The tether's plug at a crawler's tail locks with its own nut. We want a swinging guard that shields and steadies it, and that a thumb can open through 90 degrees, upward.

Datum: the pivot line, which crosses the plug's axis. The guard turns on two 4 mm shoulders, 2 mm long, on the sides of a block 35 mm wide. The plug's body is 15 mm across and should be steadied 28 mm behind the pivots.

Straight below each pivot, by 11 mm, a sprung 3 mm ball (15 to 22 N) reaches out to 18.9 mm from the middle. It should keep the guard shut. On the right, a 4 mm pin stands 6.5 mm above and 6.5 mm ahead of the pivot, out to 19.5 mm; use it as the stop both ways.

Dirty water, knocks from pipe walls. Sixty a year.

A U-shaped strap covers all of this: two legs on the pivots, joined by a gate behind the plug's nut. I laser it from 1.21 mm 304 stainless, which springs back from knocks and needs no paint, and bend it three times.

The legs are 39 mm apart outside, so the sheet runs on the shoulders with 0.8 mm to the block. The gate has a 16 mm slot, open at the bottom, that drops over the 15 mm plug from above.

Each leg has a lobe reaching 14.5 mm below the pivot. Its rear edge lies 1.2 mm ahead of the ball's centre, so the ball catches behind it and pushes the guard onto its stop.

At the pivot the legs are 12.5 mm high, 8 mm of it below the pivot; they taper to 9 mm at the front tip. Their upper edge, 4.5 mm from the pivot, meets the pin when shut and again at 90 degrees.

The thumb tab is 17 mm wide and leans back by 25 degrees.

CAD program (OpenSCAD, mm):

```openscad
// Latch lever. Z points forward from the gate's outer face, Y up from the pivot.

$fn = 96;
eps = 0.01;

LATCH_T = 1.21;
LATCH_R = 1.21;
LATCH_HALF = 19.5;
LATCH_LOW = 8;
LATCH_WEB = 10;
LATCH_TOP = 15.3;
LATCH_BRIDGE = 33;
LATCH_SHOULDER_R = 5;
TAB_W = 17;
TAB_BEND = 19;
TAB_L = 6.5;
TAB_LEAN = 25;
TAB_R = 2;
LATCH_SLOT = 16;  // straddles the body of a straight M12 plug, 15 across
LATCH_ARM = 28;
LATCH_TAIL = 8.5;
LATCH_LEG = 9;
LATCH_LEG_R = 1.5;
LATCH_SHOULDER = 4;
// a ball plunger catches behind a lobe of each leg, and presses the shut latch on its stop
DETENT_ARM = 11;
DETENT_EDGE = 1.2;
DETENT_LOBE = [4, 3.5];

bend_x = LATCH_HALF - LATCH_T - LATCH_R;
bend_z = LATCH_T + LATCH_R;

// A leg seen from the side: X runs forward from the gate's inner face, Y up from the pivot.
module latch_leg() {
    half = LATCH_LEG / 2;
    nose = LATCH_ARM + LATCH_TAIL;
    catch = LATCH_ARM + DETENT_EDGE;
    lobe = -DETENT_ARM - DETENT_LOBE[1];
    difference() {
        // rounds the inner and the outer corners alike
        offset(r = LATCH_LEG_R) offset(r = -2 * LATCH_LEG_R) offset(delta = LATCH_LEG_R)
            polygon([
                [-LATCH_LEG_R, -LATCH_LOW], [catch, -LATCH_LOW], [catch, lobe], [catch + DETENT_LOBE[0], lobe],
                [nose, -half], [nose, half], [LATCH_ARM - DETENT_ARM, half],
                [LATCH_LEG, LATCH_WEB], [-LATCH_LEG_R, LATCH_WEB]
            ]);
        // the root stays square where it meets the bend
        translate([LATCH_R - 5, -LATCH_LOW - 1])
            square([5, LATCH_WEB + LATCH_LOW + 2]);
        translate([LATCH_ARM, 0])
            circle(LATCH_SHOULDER / 2 + 0.1);
    }
}

// A plate of width w standing on the X axis, its top corners rounded.
module round_top(w, h, r) {
    hull() {
        translate([-w / 2, 0])
            square([w, h - r]);
        for (s = [-1, 1])
            translate([s * (w / 2 - r), h - r])
                circle(r);
    }
}

// The flat gate between the legs' bends and the tab's. It guards and steadies the plug, which its own nut locks and seals.
module latch_gate() {
    difference() {
        union() {
            offset(r = -TAB_R) offset(delta = TAB_R) {
                round_top(LATCH_BRIDGE, LATCH_TOP, LATCH_SHOULDER_R);
                translate([-TAB_W / 2, 0])
                    square([TAB_W, TAB_BEND]);
            }
            translate([-bend_x, -LATCH_LOW])
                square([2 * bend_x, LATCH_WEB + LATCH_LOW]);
        }
        hull()
            for (y = [0, -LATCH_SLOT])
                translate([0, y])
                    circle(d = LATCH_SLOT);
    }
}

// An arc from the X axis through an angle, run on by eps at both ends.
function bend_arc(r, angle, n = 24) = concat(
    [[r, -eps]],
    [for (i = [0:n]) r * [cos(angle * i / n), sin(angle * i / n)]],
    [r * [cos(angle), sin(angle)] + eps * [-sin(angle), cos(angle)]]
);

// The section of a sheet bend about the origin.
module bend(angle) {
    inner = bend_arc(LATCH_R, angle);
    polygon(concat(
        bend_arc(LATCH_R + LATCH_T, angle),
        [for (i = [len(inner) - 1:-1:0]) inner[i]]
    ));
}

module side() {
    translate([bend_x, LATCH_WEB, bend_z])
        rotate([90, 0, 0])
            linear_extrude(LATCH_WEB + LATCH_LOW)
                rotate(-90)
                    bend(90);
    translate([LATCH_HALF, 0, LATCH_T])
        rotate([0, -90, 0])
            linear_extrude(LATCH_T)
                latch_leg();
}

module tab() {
    translate([-TAB_W / 2, TAB_BEND, -LATCH_R])
        rotate([90, 0, 90])
            linear_extrude(TAB_W)
                rotate(90 - TAB_LEAN)
                    bend(TAB_LEAN);
    translate([0, TAB_BEND, -LATCH_R])
        rotate([-TAB_LEAN, 0, 0])
            translate([0, 0, LATCH_R])
                linear_extrude(LATCH_T)
                    round_top(TAB_W, TAB_L, TAB_R);
}

union() {
    side();
    mirror([1, 0, 0])
        side();
    linear_extrude(LATCH_T)
        latch_gate();
    tab();
}
```
